Inside the nose of a sprayer's barrel, one piece has to make the water spin for a mist and let it run straight for a jet. Distances are from the barrel's end face, forward positive.

- Barrel bore: 6.0 mm, straight, from −5 to 0. The piece must hold itself in it.
- An O-ring, 8 × 1, sits on an 8.2 mm step just behind the end face, inside the nozzle's 9.7 mm bore. The piece keeps it there.
- Nozzle: its flat inner face, with a 0.6 mm orifice on the axis, lands on the piece at +1.4 for mist. For a jet it stands up to 1.25 mm further off.
- At −5 a valve spring, 3 mm outside, rests on the piece with 0.3 N, and a 1.8 mm valve stem stops on its centre.
- Water at 3 bar, about 2 ml/s.
- The nozzle lands on it at every change from jet to mist.
- 300,000 a year.

Acetal suits a piece this small: it moulds fine grooves sharply and is hard enough for the nozzle to land on again and again.

The shank is a cross with arms 1.3 mm thick. It is 6.24 mm across, so the arms' edges bite 0.12 mm a side into the barrel, and water passes between them. The arms meet in the middle, where they carry both the spring and the valve's stem.

The head is 9.3 mm across and covers the front of the O-ring's step. Two channels, 1.4 mm wide, bring water through it. From them two grooves, 0.6 mm wide and deep, enter a 2.2 mm chamber at a tangent. With the nozzle home they are the only way in, so the water spins. Their 0.72 mm² is 2.5 times the orifice's area, so the orifice still sets most of the flow. With the nozzle backed off, water runs over the face and leaves straight.

The mould parts under the head. Grooves and channels lie along the pull, so there are no slides.

CAD program (CadQuery, mm):

```python
"""Swirl insert."""

import cadquery as cq

FACE_AT = 63.4
NOSE_AT = 62
GLAND_R = 4.85
CHAMBER_R = 3
SWIRL_R, SWIRL_GROOVE, CHANNEL_R, CHANNEL_W = 1.1, 0.6, 1.9, 1.4
INSERT_AT, SHANK_T, CRUSH = 57, 1.3, 0.12  # the swirl insert's shank, a cross whose edges bite into the barrel

shank, head = INSERT_AT - NOSE_AT, FACE_AT - NOSE_AT

# water passes between the arms of the shank
arm = cq.Workplane("XY").slot2D(2 * (CHAMBER_R + CRUSH), SHANK_T).extrude(shank, taper=0.6)
insert = arm.rotate((0, 0, 0), (0, 0, 1), 45).union(arm.rotate((0, 0, 0), (0, 0, 1), 135))

lead_in = (
    cq.Workplane("XZ")
    .polyline([(0, shank), (CHAMBER_R - 0.4, shank), (CHAMBER_R + 0.4, shank + 2), (CHAMBER_R + 0.4, 0), (0, 0)])
    .close()
    .revolve(360, (0, 0), (0, 1))
)
insert = insert.intersect(lead_in)

insert = insert.union(cq.Workplane("XY").circle(GLAND_R - 0.2).extrude(head))
insert = insert.cut(cq.Workplane("XY", origin=(0, 0, head)).circle(SWIRL_R).extrude(-SWIRL_GROOVE))

# two channels through the head
channel_x = CHANNEL_R + CHANNEL_W / 2
channels = (
    cq.Workplane("XY")
    .pushPoints([(channel_x, 0), (-channel_x, 0)])
    .rect(CHANNEL_W, CHANNEL_W)
    .extrude(head)
)
insert = insert.cut(channels)

# tangential grooves
groove_length = CHANNEL_R + CHANNEL_W / 2
groove = (
    cq.Workplane("XY", origin=(0, 0, head))
    .center(SWIRL_R - SWIRL_GROOVE / 2 - 0.05, -groove_length / 2)
    .rect(SWIRL_GROOVE, groove_length)
    .extrude(-SWIRL_GROOVE)
)
for angle in (72, 252):
    insert = insert.cut(groove.rotate((0, 0, 0), (0, 0, 1), angle))

result = insert
```
